Design the fixed base of a robot arm, 400 a year. Origin: J1 axis at floor level, x forward, z up.

- Floor: four M12 on a 190 mm square; two Ø6 dowels at x 102, y ±76.
- J1 reducer: Ø110 body, face at z 173, twelve M6 on Ø100 from below. It comes in from above with a Ø66.5 pulley under it.
- Lip seal Ø180 × 6, above z 175. The turning shoulder starts at z 182.
- Motor, 80 mm frame, upright at x 60, under a plate whose top is at z 139.5: M5 at x 53 and 67, y ±55. It goes in from below.
- Connector plate 140 × 167 at x −172, centred at z 90, M4 at y ±63, z 15 and 165.
- Bottom cover Ø232 against z 4.5, eight M3 on Ø223.
- Stop pin, Ø14 × 23 shank, at x −134, z 178; it takes 4.3 kN.
- Earth screw M5 on a bare face inside the box, at x −157, y 55.5, z 95; it goes in from behind.
- J1 zero: a gauge key 4 mm wide drops into a notch in the top rim, 20° from x toward y, and into one in the shoulder.

Loads: 433 N m tipping, 281 N m twisting. It is hosed down.

The base is a closed drum with a box behind it, and the room inside is wider than its mouth. That calls for a core, so it is sand cast in A356, lying on its side, and then milled from above, below and behind.

The drum's wall is about 6 mm. The deck under the reducer is 10 mm thick, since the tipping moment enters there. Its Ø76 opening lets the Ø66.5 pulley through. The reducer's seat and the Ø180 seal bore are cut from the same side, so that they run true to each other.

Underneath, the foot is relieved by 4.5 mm between its corners. It stands on four pads round the bolts, so a plate that bulges in the middle can't lift it, and the bottom cover lies in the relief. The bolt heads get Ø26 spot faces, because the cast top of the foot isn't flat.

A Ø32 boss backs the stop pin. The walls carry draft, and most machined faces have 1.5 to 5 mm of stock, the most at the parting line. The seal bore and the reducer's seat are milled from the solid, up to 13 mm deep, and so is the relief under the foot, up to 9 mm.

CAD program (FreeCAD, mm):

```python
"""Base."""

import math
import FreeCAD as App
import Part
from FreeCAD import Vector

STOCK = 2  # on cast faces that are machined
DRAFT = math.tan(math.radians(1.5))
LEAD = 0.5  # lead-in chamfer
PITCH = {3: 0.5, 4: 0.7, 5: 0.8}
CLEAR = {6: 6.6}
POINT = 140  # drill point
RUN_OUT = 14  # of a notch
MARK = 4
GEAR_RING, GEAR_PCD, GEAR_SCREW, GEAR_COUNT = 110, 100, 6, 12
BELT_CENTRES = 60
BASE_R, BASE_FOOT_R, BASE_TOP = 120, 117.5, 181
FOOT, FOOT_TOP, FOOT_CORNER = 113, 15, 16
ANCHOR, ANCHOR_D, ANCHOR_FACE, ANCHOR_SEAT = 95, 13, 26, 13  # spot-faced for M12 washers
PAD, PAD_RELIEF = 4.5, 66
BASE_ROOM_R, BASE_MOUTH_R, BASE_CEILING = 112, 107, 164
DECK, DECK_UNDER, J1_Z = 175, 163, 173
J1_SEAL_D = 180
J1_PLATE_Z, J1_PLATE = 134.5, 5
J1_PLATE_SCREWS = [(BELT_CENTRES + dx, y) for y in (-55, 55) for dx in (-7, 7)]
BOTTOM_R = 116
BOTTOM_PCD = 223
BOX_X = -172
BOX_HALF = 70
BOX_LOW = 8
BOX_TOP = 172
BOX_WALL = 7
BOX_MID, BOX_RISE = (BOX_LOW + BOX_TOP) / 2, (BOX_TOP - BOX_LOW) / 2
BOX_SCREWS = [(y * (BOX_HALF - 7), z * (BOX_RISE - 7)) for y in (-1, 1) for z in (-1, 1)]
BASE_EARTH, BASE_EARTH_SEAT = (-55.5, 5), -BOX_X - 15  # a bare boss inside the box
STOP_X = -134
STOP_Z = 178
STOP_D = 22
STOP_SHANK = 14
STOP_DEPTH = 23
STOP_BOSS = 32  # round the pin's seat
TOP = App.Placement()
DOWN = App.Placement(Vector(0, 0, 0), App.Rotation(Vector(1, 0, 0), 180))
# The box seen from behind: x runs toward -y, y up, heights toward -x
REAR = App.Placement(Vector(0, 0, BOX_MID), App.Rotation(Vector(0, -1, 0), Vector(0, 0, 1), Vector(-1, 0, 0), "ZXY"))


def polar(pcd, count, start=0):
    angles = [math.radians(start + 360 * k / count) for k in range(count)]
    return [(pcd / 2 * math.cos(a), pcd / 2 * math.sin(a)) for a in angles]


def rounded(w, h, r):
    """A rectangle with round corners, as circles for outline()."""
    return [(i * (w / 2 - r), k * (h / 2 - r), r) for i, k in ((1, -1), (1, 1), (-1, 1), (-1, -1))]


def outline(circles, inset=0):
    """The taut line round circles (x, y, r), counter-clockwise."""
    def touch(circle, way):
        centre, r = circle
        return centre + Vector(math.sin(way), -math.cos(way), 0) * r

    circles = [(Vector(x, y, 0), r - inset) for x, y, r in circles]
    following = circles[1:] + circles[:1]
    ways = []
    for (a, ra), (b, rb) in zip(circles, following):
        ways.append(math.atan2(b.y - a.y, b.x - a.x) + math.asin((ra - rb) / (b - a).Length))
    edges = []
    for k, (a, b) in enumerate(zip(circles, following)):
        before, way = ways[k - 1], ways[k]
        middle = before + (way - before) % (2 * math.pi) / 2
        edges.append(Part.Arc(touch(a, before), touch(a, middle), touch(a, way)).toShape())
        edges.append(Part.LineSegment(touch(a, way), touch(b, way)).toShape())
    return Part.Wire(edges)


def prism(circles, low, high, at=TOP):
    face = Part.Face(outline(circles)).translated(Vector(0, 0, low))
    return face.extrude(Vector(0, 0, high - low)).transformed(at.toMatrix())


def tapered(circles, levels):
    """A ruled loft of one outline through levels (height, inset)."""
    return Part.makeLoft([outline(circles, inset).translated(Vector(0, 0, z)) for z, inset in levels], True, True)


def ridged(x0, x1, z0, z1, half):
    """A block with draft to both sides of y = 0, of the given size at its sides."""
    def frame(y, more):
        a, b, low, high = x0 - more, x1 + more, z0 - more, z1 + more
        return Part.makePolygon([Vector(a, y, low), Vector(b, y, low), Vector(b, y, high), Vector(a, y, high), Vector(a, y, low)])
    return Part.makeLoft([frame(-half, 0), frame(0, half * DRAFT), frame(half, 0)], True, True)


def spun(profile):
    """A solid of revolution from points (r, height)."""
    points = [Vector(r, 0, z) for r, z in profile]
    return Part.Face(Part.makePolygon(points + points[:1])).revolve(Vector(0, 0, 0), Vector(0, 0, 1), 360)


def bores(d, z, top, spots, at=TOP):
    return [Part.makeCylinder(d / 2, top - z, Vector(x, y, z)).transformed(at.toMatrix()) for x, y in spots]


def fit(d, z, mouth):
    """A bore for a fit, chamfered at its mouth."""
    r = d / 2
    return spun([(0, z), (r, z), (r, mouth - LEAD), (r + LEAD + 0.1, mouth + 0.1), (0, mouth + 0.1)])


def drilled(d, kind):
    """The drill of a hole, and how far it goes past the thread or the reamed length."""
    if kind == "tap":
        return round(d - PITCH[d] + 0.01, 1), 2.5 * PITCH[d]
    return (round(d - 0.2, 1), 1) if kind == "ream" else (d, 0)


def holes(d, top, depth, spots, kind="drill", at=TOP):
    drill, under = drilled(d, kind)
    r, core = d / 2, drill / 2
    step = [(core, -depth - under), (core, -depth)] if under else []
    tip = -depth - under - core / math.tan(math.radians(POINT / 2))
    hole = spun([(0, tip), *step, (r, -depth), (r, 0.5), (0, 0.5)])
    return [hole.translated(Vector(x, y, top)).transformed(at.toMatrix()) for x, y in spots]


def box_section(r=6):
    """The connector box seen from behind; top and bottom fall away from the middle for draft"""
    w, h = BOX_HALF - r, BOX_RISE - r
    crown = h + 1.5 + r - 600
    return [(w, -h, r), (w, h, r), (0, crown, 600), (-w, h, r), (-w, -h, r), (0, -crown, 600)]


BOX_ROOM = rounded(2 * (BOX_HALF - BOX_WALL), 2 * (BOX_RISE - BOX_WALL), 18)
J1_MARK_WAY = 20


def base_form():
    corner = FOOT - FOOT_CORNER
    foot_plan = [(corner, -corner, FOOT_CORNER), (FOOT + 3 - 400, 0, 400), (corner, corner, FOOT_CORNER),
                 (-corner, corner, FOOT_CORNER), (397 - FOOT, 0, 400), (-corner, -corner, FOOT_CORNER)]  # front and rear are crowned for draft
    foot = spun([(0, -9), (160, -9), (160, FOOT_TOP - 1), (BASE_FOOT_R + 4, FOOT_TOP + 0.6), (BASE_FOOT_R + 1.2, FOOT_TOP + 1.8),
                 (BASE_FOOT_R - 0.5, FOOT_TOP + 6), (0, FOOT_TOP + 6)])
    foot = foot.common(prism(foot_plan, -10, 30))
    body = spun([(0, -9), (BASE_FOOT_R - 0.3, -9), (BASE_R, BASE_TOP + 9), (0, BASE_TOP + 9)])
    box = prism(box_section(), 85, 10 - BOX_X, REAR)
    stop = tapered([(STOP_X, 0, STOP_D / 2 + 2), (5 - BASE_R, 0, STOP_D / 2 + 2)], [(BOX_TOP - 3, 0), (STOP_Z + STOCK, 1)])
    stop = stop.common(ridged(BOX_X, 0, 0, STOP_Z + STOCK - 0.4, 14))
    form = foot.fuse([body, box, stop]).removeSplitter()
    # Foot, top and the land of the connector plate are machined flat
    return form.common(Part.makeBox(130 - BOX_X, 244, BASE_TOP, Vector(BOX_X, -122, 0)))


def base_core():
    gear_boss = GEAR_RING / 2 + 7
    core = spun([(0, -40), (BASE_MOUTH_R - 20, -34), (BASE_MOUTH_R, -30), (BASE_MOUTH_R, 14), (BASE_ROOM_R - 0.5, 22),
                 (BASE_ROOM_R + 1, BASE_CEILING - 8), (BASE_ROOM_R - 7, BASE_CEILING), (gear_boss + 4, BASE_CEILING),
                 (gear_boss, DECK_UNDER - STOCK), (38, DECK_UNDER - STOCK), (38, BASE_TOP + 30), (0, BASE_TOP + 34)])
    room = prism(BOX_ROOM, 122, 30 - BOX_X, REAR)
    window = prism(rounded(104, 134, 14), 60, 123, REAR)
    core = core.fuse([room, window]).removeSplitter()
    bosses = [tapered([(*a, 6.5), (*b, 6.5)], [(J1_PLATE_Z + J1_PLATE - STOCK, 0), (BASE_CEILING + 2, -1.5)])
              for a, b in (J1_PLATE_SCREWS[:2], J1_PLATE_SCREWS[2:])]
    bosses.append(prism([(x, 0, STOP_BOSS / 2) for x in (STOP_X, STOP_X + 14)], STOP_Z - STOP_DEPTH - 0.5, BOX_TOP))  # boss for the stop pin
    bosses.append(prism([(*BASE_EARTH, 6), (-BOX_HALF, BASE_EARTH[1], 6)], BASE_EARTH_SEAT - 15, BASE_EARTH_SEAT + STOCK, REAR))
    return core.cut(bosses)


plate_top, relief = J1_PLATE_Z + J1_PLATE, 2 * PAD_RELIEF
anchors = [(x, y) for x in (-ANCHOR, ANCHOR) for y in (-ANCHOR, ANCHOR)]
centre = [(0, 0)]

underside = [
    Part.makeBox(relief, 264, PAD, Vector(-PAD_RELIEF, -132, 0)),  # Relief across
    Part.makeBox(264, relief, PAD, Vector(-132, -PAD_RELIEF, 0)),  # Relief along
    *bores(2 * BOTTOM_R + 4, 0, PAD, centre),  # Recess for the bottom cover
    *bores(GEAR_RING + 4, DECK_UNDER - STOCK - 1, DECK_UNDER, centre),  # Face under the gear screws
    *bores(20, plate_top - STOCK - 1, plate_top, J1_PLATE_SCREWS),  # Seats of the motor plate
    *holes(5, -plate_top, 12, J1_PLATE_SCREWS, "tap", DOWN),  # Motor plate screws
    *holes(ANCHOR_D, 0, FOOT_TOP + 3, anchors, "drill", DOWN),  # Anchor holes
    *holes(6, 0, 8, [(ANCHOR + 7, y) for y in (-ANCHOR + 19, ANCHOR - 19)], "ream", DOWN),  # Dowel holes
    *holes(3, -PAD, 7, polar(BOTTOM_PCD, 8, 22.5), "tap", DOWN),  # Bottom cover screws
]

mark = [(*polar(d, 1, J1_MARK_WAY)[0], MARK / 2) for d in (2 * BASE_R - 2, 2 * BASE_R - 2 + 2 * RUN_OUT)]
top = [
    *bores(STOP_D + 4.8, STOP_Z, STOP_Z + 3, [(STOP_X, 0)]),  # Stop pad
    fit(J1_SEAL_D, DECK, BASE_TOP),  # Seal bore
    fit(GEAR_RING, J1_Z, DECK),  # Gear seat
    *holes(CLEAR[GEAR_SCREW], J1_Z, J1_Z - DECK_UNDER + 1, polar(GEAR_PCD, GEAR_COUNT)),  # Gear screws
    *holes(STOP_SHANK, STOP_Z, STOP_DEPTH + 2, [(STOP_X, 0)], "ream"),  # Seat of the stop pin
    prism(mark, BASE_TOP - 5, BASE_TOP),  # Zero mark
]

rear = [
    *bores(14, BASE_EARTH_SEAT, BASE_EARTH_SEAT + STOCK + 1, [BASE_EARTH], REAR),  # Earth seat
    *holes(4, -BOX_X, 9, BOX_SCREWS, "tap", REAR),  # Connector plate screws
    *holes(5, BASE_EARTH_SEAT, 10, [BASE_EARTH], "tap", REAR),  # Earth screw
]

foot = bores(ANCHOR_FACE, ANCHOR_SEAT, FOOT_TOP + 3, anchors)  # Seats of the anchor bolts

base = base_form().cut(base_core())
for side in (underside, top, rear, foot):
    base = base.cut(side)

result = base.removeSplitter()
Part.show(result)
```
